Background: the cylinder tube of a pneumatic clamp, 40 mm bore, in which a piston with rubber lips runs 61.6 mm at 62 mm/s.

Requirements, with heights from the tube's lower end:

- It stands on a flat rear cover and is clamped endwise against the front cover's flange at 88 mm.
- Both covers enter the bore with 39.9 mm spigots and O-rings.
- From 74 mm up it lies in a 43 mm housing seat, which must centre it without taking the clamping force.
- Four M5 tie screws pass outside, on a 38 mm square.
- It is slid over the piston at assembly, so the rubber lips enter from the upper end.
- Pressure 0.8 MPa, proof 1.2 MPa.
- Weld spatter outside; greased air inside.
- 3,000 a year.

Since the air enters the bore through the covers, the barrel can be a plain round tube. Drawn 6063-T6 needs only facing, fine boring and one turned step, and anodising gives the lips a hard surface.

The outside is 45 mm, which clears the tie screws and leaves a 2.5 mm wall. The upper 14.5 mm are turned to 42.9 mm to enter the housing seat. That is the weakest wall, 1.45 mm, and at proof pressure it sees 1.2 x 20 / 1.45 = 17 MPa.

The step comes at 73.5 mm, 0.5 mm below the housing. The tie screws therefore press the tube's end against the front cover, and the step never touches. Bore and pilot are turned in one chucking, so the piston runs true to the housing. Both ends of the bore have a slim lead, 0.3 mm over 0.8 mm, for the lips and O-rings.

The part in OpenSCAD (millimetres):

```openscad
// Barrel.

$fn = 96;

BOTTOM_Z = 92;
BORE_D = 40;
BARREL_D = 45;
PILOT_D = 42.9;
COVER_H = 18;
GLAND_Z = 101;
SPIGOT_H = 5;
BARREL_Z = [COVER_H, GLAND_Z + SPIGOT_H];

length = BARREL_Z[1] - BARREL_Z[0];
neck = BOTTOM_Z - 0.5 - BARREL_Z[0];
pilot = PILOT_D / 2;
r = BARREL_D / 2;
bore = BORE_D / 2;

// Outside and bore, each from the bottom up.
outside_profile = [
    [r - 0.3, 0], [r, 0.3], [r, neck],
    [pilot, neck], [pilot, length - 0.3], [pilot - 0.3, length]
];
bore_profile = [
    [bore + 0.3, 0], [bore, 0.8], [bore, length - 0.8], [bore + 0.3, length]
];

module barrel() {
    rotate_extrude()
        polygon(concat(
            outside_profile,
            [for (i = [len(bore_profile) - 1 : -1 : 0]) bore_profile[i]]
        ));
}

barrel();
```
